The ball joints of a rover's levelling linkage sit beyond the end of a 12.68 mm tube, and a pair of these parts, one on each side of the tube, carries each ball between them. Measured from the ball's centre along the tube, #6 screws cross ball and tube at 0, 19.56 and 39.12 mm. Each part takes half the joint's load, 55 N across the tube and 20 N along the screws, in either direction, outdoors and dry; the yearly need is 160.

Each part is a small cantilever, held by two screws and loaded at its tip. A straight flat bar does this, and if it is symmetrical it fits either way round on every tube. It has five 3.7 mm holes at 9.78 mm pitch, of which the first, third and fifth are used. The ends are round.

I make it 9.5 mm wide and 5 mm thick in 6061-T6. The worst section is at the first tube screw, 19.56 mm from the ball. There 55 N gives 1.08 N m on 71 mm³, or 15 MPa. The 20 N along the screws bends the bar the thin way: 0.39 N m on 24 mm³, or 16 MPa. Together that is little over a tenth of yield, so the joint stays stiff.

The outline is cut by laser. The holes are narrower than the plate is thick, where a laser leaves a rough, tapered wall, so they are drilled in a jig.

CAD program (build123d, mm):

```python
"""Beam."""

from build123d import *

SMALL_HOLE = 3.7  # passes a #6 screw
CIRCLE_R = 9.78
BEAM_W, BEAM_T = 9.5, 5
Z = Vector(0, 0, 1)


def pierced(outline, holes):
    """A face with round holes (x, y, d)."""
    face = outline.face()
    return Face(face.outer_wire(), [*face.inner_wires(), *[Wire.make_circle(d / 2, Plane((x, y, 0))) for x, y, d in holes]]) if holes else face


outline = Pos(2 * CIRCLE_R, 0) * SlotCenterToCenter(4 * CIRCLE_R, BEAM_W)
holes = [(k * CIRCLE_R, 0, SMALL_HOLE) for k in range(5)]
thickness = BEAM_T

face = pierced(outline, holes)
with BuildPart() as piece:
    extrude(face, amount=thickness, dir=Z, clean=False)

result = piece.part
```
